Landing gear for one side of a 46 kg spraying drone that lands on rough fields. Heights are from the ground, x from the drone's centreline, y from the gear's middle.

- It enters two vertical sockets at x = 144, y = ±192: bore 20.8 mm, floor at 473 mm, mouth at 445 mm. An M4 bolt crosses each along x at 454 mm.
- Ground contact at least 220 mm out from the centreline, and reaching at least 250 mm fore and aft.
- A brace meets the front leg squarely at 228 mm height, held by an M5 screw through the leg.
- A level 3 g landing puts 338 N on each end.
- One piece should fit either side. Wet crops, fertiliser. 800 a year.

One bent tube makes both legs and the runner, with no joints to work loose. From the sockets the legs drop straight, then splay to 249 mm out. The runner bears on the ground near its two ends, as far as 282 mm fore and aft. Its middle rises to leave about 80 mm beneath, so a clod there doesn't rock the drone.

The contact lies at most 138 mm sideways from the leg: 338 N x 0.138 m = 47 N m. Tube of 20.6 x 1.5 mm, thinned a sixth by the bend, has a section modulus of 347 mm³, so 135 MPa.

Bends of R50 stretch the outer fibre by 21%. T6 tube would crack, and T4 yields at 110 MPa. So 6061 is bought in T4, bent on a mandrel, aged to T6 (240 MPa), then drilled and anodised. Both ends get the same socket and brace holes, so turning the piece round makes the other side.

The rear leg's brace holes stay open, so spray and fertiliser run in. Without drains they would lie in the runner's two low stretches, where anodising hardly reaches the inside. So each stretch has a 5 mm drain hole through its underside, at y = ±236, drilled with the others. The hole leaves a section modulus of about 315 mm³ there, and even the leg's whole 47 N m would give only 149 MPa. Mud can plug the holes, so they need clearing at each wash.

The part in build123d (millimetres):

```python
"""Skid."""

from build123d import *

ARM_Z = 500
SQUARE = 41.275
FRAME_LOW = ARM_Z - SQUARE / 2
LEG_X = 144
LEG_Y = 192
KNEE_Z = 360
TRACK = 249
SKID_Y = 360
NOTCH_FOOT, NOTCH_TOP, NOTCH_HIGH = 165, 103, 90
SKID_D, SKID_WALL, SKID_R = 20.637, 1.5, 50  # 13/16 inch stock for 20
SKID_DRAIN_D, SKID_DRAIN_Y = 5, 236  # in the middle of each low stretch
SHOE_FLOOR = 6
SHOE_BOLT = 25
BRACE_Z = 228
CUT = Mode.SUBTRACT


def turned(profile, axis=Axis.Z):
    """A body of revolution from (diameter, place along the axis)."""
    points = [(d / 2, 0, h) if axis == Axis.Z else (h, 0, d / 2) for d, h in profile]
    return Solid.revolve(Face(Wire.make_polygon(points)), 360, axis)


CLEAR = {3: 3.4, 4: 4.5, 5: 5.5, 6: 6.4, 8: 9}
X, Z = Vector(1, 0, 0), Vector(0, 0, 1)


def hole(at, along, d, depth, **more):
    return dict(at=Vector(at), along=Vector(along).normalized(), d=d, depth=depth, **more)


def bores(holes):
    """What drills, taps, reamers and countersinks take away."""
    out = []
    for h in holes:
        d, rim = h["d"], h.get("tap", h.get("ream", h["d"]))
        profile = [(0, 0), (h["countersink"], 0), (rim, (h["countersink"] - rim) / 2)] if "countersink" in h else [(0, 0), (rim, 0)]
        if rim != d:
            profile += [(size, h.get("tap_depth", h["depth"] - 0.5)) for size in (rim, d)]
        profile += [(d, h["depth"]), (0, h["depth"] + 0.3 * d * (d < 15))]
        out.append(Plane(h["at"], z_dir=h["along"]).location * turned(profile))
    return out


LEG_TOP = FRAME_LOW - SHOE_FLOOR
KNEE, FOOT = Vector(LEG_X, -LEG_Y, KNEE_Z), Vector(TRACK, -SKID_Y, SKID_D / 2)
LEG_WAY = (FOOT - KNEE).normalized()
BRACE_AT = KNEE + LEG_WAY * ((BRACE_Z - KNEE_Z) / LEG_WAY.Z)
BRACE_WAY = (LEG_WAY * LEG_WAY.X - X).normalized()  # square to the leg, in the plane of both front legs
SKID_HALF = [Vector(LEG_X, -LEG_Y, LEG_TOP), KNEE, FOOT, Vector(TRACK, -NOTCH_FOOT, FOOT.Z),
             Vector(TRACK - (TRACK - LEG_X) * (NOTCH_HIGH - FOOT.Z) / (KNEE_Z - FOOT.Z), -NOTCH_TOP, NOTCH_HIGH)]
SKID_PATH = [*SKID_HALF, *[Vector(p.X, -p.Y, p.Z) for p in SKID_HALF[::-1]]]


def flipped(h, sx, sy):
    return {**h, **{key: Vector(sx * h[key].X, sy * h[key].Y, h[key].Z) for key in ("at", "along")}}


LEG_BOLT = hole((LEG_X + SKID_D / 2, -LEG_Y, FRAME_LOW - SHOE_BOLT), -X, 4.2, SKID_D + 1)
BRACE_SCREW = hole(BRACE_AT - BRACE_WAY * SKID_D / 2, BRACE_WAY, CLEAR[5], SKID_D + 1)
SKID_DRAIN = hole((TRACK, -SKID_DRAIN_Y, -0.5), Z, SKID_DRAIN_D, SKID_WALL + 2)  # through the underside only
SKID_HOLES = [flipped(h, 1, end) for h in (LEG_BOLT, BRACE_SCREW, SKID_DRAIN) for end in (1, -1)]  # drilled alike at both ends, so that one skid serves either side
corners = SKID_PATH
d = SKID_D
wall = SKID_WALL
holes = SKID_HOLES

with BuildPart() as tube:
    with BuildLine() as path:
        FilletPolyline(*corners, radius=SKID_R)
    with BuildSketch(Plane(corners[0], z_dir=corners[1] - corners[0])):
        Circle(d / 2)
        Circle(d / 2 - wall, mode=CUT)
    sweep(path=path.wire())
    add(bores(holes), mode=CUT)

result = tube.part
```
